Six probe sockets are pushed from below into the plastic head of an underwater instrument, and this part stops them from falling out or turning. It lies on the head's wet face, inside a cage with a 92 mm bore. The sockets stand on a 64 mm circle at 30°, 150°, 195°, 240°, 300° and 345°. Each has a 17.9 mm body flush with the face and a 16 mm neck of stainless 316 below it, with a flat 7 mm from its centre; the flat must point outward, because a brush has to run along the probe's slot. A wiper column of 26 mm passes through the middle. The head has M4 threads on a 76 mm circle at 90°, 217.5° and 322.5°. Probes are tightened by hand, always under fresh water in use; 30 are needed yearly.

One plate can do both jobs for all six sockets, if its windows have the necks' shape. Each is a 16.3 mm round with a flat 7.15 from its centre: 0.15 of play, so the neck drops in but cannot turn when a probe's ring is tightened. The 17.9 mm body is wider than the window by 0.8 a side and stays behind it.

It is laser-cut from 2 mm stainless 316, the sockets' own metal, so the two form no corrosion couple under water. Tumbling takes off the burr that would scratch the necks, and passivation follows.

The disc is 90 across, 1 mm clear of the cage all round. A 26.3 mm hole passes the column. Three 4.5 mm holes lie in the gaps between sockets, with 4.75 of rim outside them. As the sockets are unevenly spaced, the plate cannot go on in a wrong turn.

The part in FreeCAD (millimetres):

```python
"""Socket plate. Keeps the six sockets in the head, and by their flats turns each so that the slot of its probe lies along the brush's path; it fits one way round."""

import math
import FreeCAD as App
import Part
from FreeCAD import Vector

CLEAR = {3: 3.4, 4: 4.5, 5: 5.5, 6: 6.6}  # clearance holes
PROBE_CIRCLE = 64
PARK, BRUSH_BAY, PORT_STEP = 270, 120, 45  # at rest the pad stands between two probes, and the brush opposite, in a bay where its trailing tips spring free
BAY = PARK - 180
PORTS = [(BAY + way * (BRUSH_BAY / 2 + k * PORT_STEP)) % 360 for way in (1, -1) for k in range(3)[::way]]
PILLARS = (BAY, PORTS[1] + PORT_STEP / 2, PORTS[4] - PORT_STEP / 2)  # between the ports
PORT_NECK = 16
PORT_FLAT = 7
KEY_PLATE_D = 90
KEY_PLATE_T = 2
KEY_PLAY = 0.15
KEY_CIRCLE = 76
COLUMN_D = 26


def polar(r, angle):
    return r * math.cos(math.radians(angle)), r * math.sin(math.radians(angle))


PORT_SPOTS = [
    App.Placement(Vector(0, 0, 0), App.Rotation(Vector(0, 0, 1), a))
    * App.Placement(Vector(PROBE_CIRCLE / 2, 0, 0), App.Rotation())
    for a in PORTS
]  # with x pointing outward
KEY_SCREWS = [Vector(*polar(KEY_CIRCLE / 2, a), 0) for a in PILLARS]


def socket_neck(play, height):
    """A round with a flat toward +x."""
    neck = Part.makeCylinder(PORT_NECK / 2 + play, height)
    flat = Part.makeBox(PORT_NECK, PORT_NECK, height, Vector(PORT_FLAT + play, -PORT_NECK / 2, 0))
    return neck.cut(flat)


window = socket_neck(KEY_PLAY, KEY_PLATE_T)
plate = Part.makeCylinder(KEY_PLATE_D / 2, KEY_PLATE_T)
cuts = [Part.makeCylinder(COLUMN_D / 2 + KEY_PLAY, KEY_PLATE_T)]
cuts += [window.transformed(spot.toMatrix()) for spot in PORT_SPOTS]
cuts += [Part.makeCylinder(CLEAR[4] / 2, KEY_PLATE_T, spot) for spot in KEY_SCREWS]

result = plate.cut(cuts)
Part.show(result)
```
